Between a live metal cap at 1000 V DC and an earthed metal sleeve stands this insulating tube, with air outside, vacuum inside and a 1.5 mm pin through its middle that it should help to guide. With the flange's air face as zero, the sleeve's 6.64 mm bore runs straight up to 3.6 mm, then flares over a 0.5 mm bend to a lip 9.2 mm across at 4.2 mm; the cap's 7.14 mm bore runs from 12.1 to 14.8 mm, then narrows to 6.4 mm on a cone at 30° to the axis, and a 3.2 mm metal shank on the pin hangs down to 13.8 mm. Both joints must be vacuum-tight and survive bakes at 400 °C, the cap presses down with 16 N, and a year's production takes 8,000.

Heat, vacuum and voltage together point to alumina. It is pressed and fired, then ground where it meets metal, glazed in the middle, and metallised and nickel plated at both ends for brazing.

The tube is 7 mm across and 13.5 mm long. Its 6.5 mm spigot, 1.8 mm long, leaves 0.07 mm a side in the sleeve; the coats take 0.03 mm of that. A 45° shoulder rests on the sleeve's bend and, with the spigot, stands the tube upright. The top chamfer has the cap's 30° angle, so the cap seats on it. More than 7 mm of glazed surface stays bare between lip and cap.

The 1.7 mm bore guides the pin with 0.1 mm a side. Each end has a well 4 mm across and 2.5 mm deep. The upper one clears the shank by 0.4 mm a side; the lower one makes the surface path from bore to metallised spigot about 4.7 mm.

CAD program (CadQuery, mm):

```python
"""Insulator. Glazed alumina, metallised round each end and on the rim of its top; its lower face and bore stay bare.
The lower face is z = 0 here, and stands 1.9 above the flange's air face."""

from math import radians, tan
import cadquery as cq

SEAT_D = 7.2
SLEEVE_GAP = 0.03  # in its seat; 0.02 when plated, and under 0.05 in the furnace, where the flange grows more
CERAMIC_GAP = 0.07  # in sleeve and cap; metallising and nickel take 0.03 of it
SLEEVE_WALL = 0.25  # thin, to bend between its foot and the ceramic
SLEEVE_R = SEAT_D / 2 - SLEEVE_GAP - SLEEVE_WALL  # inside
CERAMIC_D = 7
CERAMIC_L, CERAMIC_BORE = 13.5, 1.7  # the bore guides the pin
SPIGOT_D, SPIGOT_L, SPIGOT_CHAMFER = 2 * (SLEEVE_R - CERAMIC_GAP), 1.8, 0.15  # brazed in the sleeve
SHOULDER_ANGLE = 45  # rests on the lip's bend, and with the spigot stands the ceramic upright
WELL_D, WELL_DEPTH = 4, 2.5  # at both ends: room for the ferrule above, creepage below
CERAMIC_CHAMFER = 0.3  # across; the cap's step seats on it
STEP_ANGLE = 30
CHAMFER_RISE = CERAMIC_CHAMFER / tan(radians(STEP_ANGLE))
SHOULDER_RISE = (CERAMIC_D - SPIGOT_D) / 2 / tan(radians(SHOULDER_ANGLE))
CERAMIC_OUTSIDE = [(SPIGOT_D / 2 - SPIGOT_CHAMFER, 0), (SPIGOT_D / 2, SPIGOT_CHAMFER), (SPIGOT_D / 2, SPIGOT_L),
                   (CERAMIC_D / 2, SPIGOT_L + SHOULDER_RISE), (CERAMIC_D / 2, CERAMIC_L - CHAMFER_RISE),
                   (CERAMIC_D / 2 - CERAMIC_CHAMFER, CERAMIC_L)]

insulator = (
    cq.Workplane("XZ")
    .polyline([(0, 0), *CERAMIC_OUTSIDE, (0, CERAMIC_L)])
    .close()
    .revolve(360, (0, 0, 0), (0, 1, 0))
    .faces(">Z").workplane()
    .cboreHole(CERAMIC_BORE, WELL_D, WELL_DEPTH)
    .faces("<Z").workplane()
    .hole(WELL_D, WELL_DEPTH)
)

result = insulator
```
